- A propeller blade folds about this pin. Datum: the hub's underside, z = 0.
- Hub: aluminium, 9 mm thick, with a 12 mm H7 bore and a sink in its underside, 20 mm wide and 2.5 mm deep. The pin is put in from below and must not turn when the nut is driven. A cover lies 1.5 mm under the hub.
- Blade root: z = 10 to 25, with a bronze sleeve of 12 mm H7 that turns on the pin.
- Tie plate: 12 mm H7 bore from z = 26 to 31. It slides on the pin and may sink 0.8 mm as washers wear; its springs sit on it at z = 31.
- An M8 lock nut fills z = 32.8 to 42 and presses with 1,200 N.
- Spin pulls the root sideways with 5.6 kN.
- Outdoors, sprayed with chemicals.
- 16,000 a year.

Bending governs. With the pull spread over the root and the pin held in hub and plate, the moment is about 21 N m, or 124 MPa in a 12 mm shank. Stainless 420, hardened to 34 HRC, carries that with ease, resists rust better than plain steel and gives the bronze a hard surface to run on.

At 16,000 a year the pin is cold headed and its thread rolled, then it is hardened and ground on the shank.

A head of 19 x 2.5 mm lies flush in the hub's sink and takes the nut's pull. In the hub the shank is 12.045 mm, a press fit that keeps it from turning. From z = 9 it is 11.95 mm, so sleeve and plate move freely.

The shank ends at z = 30.2, which is 0.8 mm below the springs, so the plate can follow the wear. A short neck leads to the M8 thread, which ends at 42.5, just past the nut.

CAD program (FreeCAD, mm):

```python
"""Pivot pin. Pressed into the hub from below; sleeve and plate run on its shank."""

import FreeCAD as App
import Part
from FreeCAD import Vector

LEAD = 0.5  # lead-in chamfers
PITCH = {3: 0.5, 4: 0.7, 5: 0.8, 6: 1.0, 8: 1.25}
HUB_T = 9
ROOT_T = 15
WASHER_T = 1
PIN_D, PIN_PLAY, PIN_PRESS, PIN_EDGE = 12, 0.05, 0.045, 0.3
PIN_HEAD_D = 19
PIN_HEAD_H = 2.5
PIN_THREAD, PIN_END = 8, 42.5
PLATE_SEAT, TAKE_UP = 5, 0.8  # the spring's seat in the boss, and how far the plate can follow worn washers
ROOT_Z = HUB_T + WASHER_T
PLATE_Z = ROOT_Z + ROOT_T + WASHER_T  # the plate slides on the pins, so the nuts set the friction: 3 N m at 1200 N
DISC_Z = PLATE_Z + PLATE_SEAT
PIN_SHOULDER = DISC_Z - TAKE_UP
PIN_BLANK = PIN_THREAD - 0.65 * PITCH[PIN_THREAD]  # the thread is rolled up from this
PIN_NECK = PIN_SHOULDER + 1.5
PIN_HEAD = [(PIN_HEAD_D / 2 - PIN_EDGE, 0), (PIN_HEAD_D / 2, PIN_EDGE), (PIN_HEAD_D / 2, PIN_HEAD_H)]
PIN_SHANK = [((PIN_D + PIN_PRESS) / 2, PIN_HEAD_H), ((PIN_D + PIN_PRESS) / 2, HUB_T - LEAD), ((PIN_D - PIN_PLAY) / 2, HUB_T), ((PIN_D - PIN_PLAY) / 2, PIN_SHOULDER - PIN_EDGE)]

r = PIN_THREAD / 2
profile = [(0, 0), *PIN_HEAD, *PIN_SHANK, (PIN_BLANK / 2 + 1, PIN_SHOULDER), (PIN_BLANK / 2, PIN_SHOULDER), (PIN_BLANK / 2, PIN_NECK), (r, PIN_NECK),
           (r, PIN_END - 0.8), (r - 0.8, PIN_END), (0, PIN_END), (0, 0)]
wire = Part.makePolygon([Vector(x, 0, z) for x, z in profile])
pin = Part.Face(wire).revolve(Vector(0, 0, 0), Vector(0, 0, 1), 360)

result = pin
Part.show(result)
```
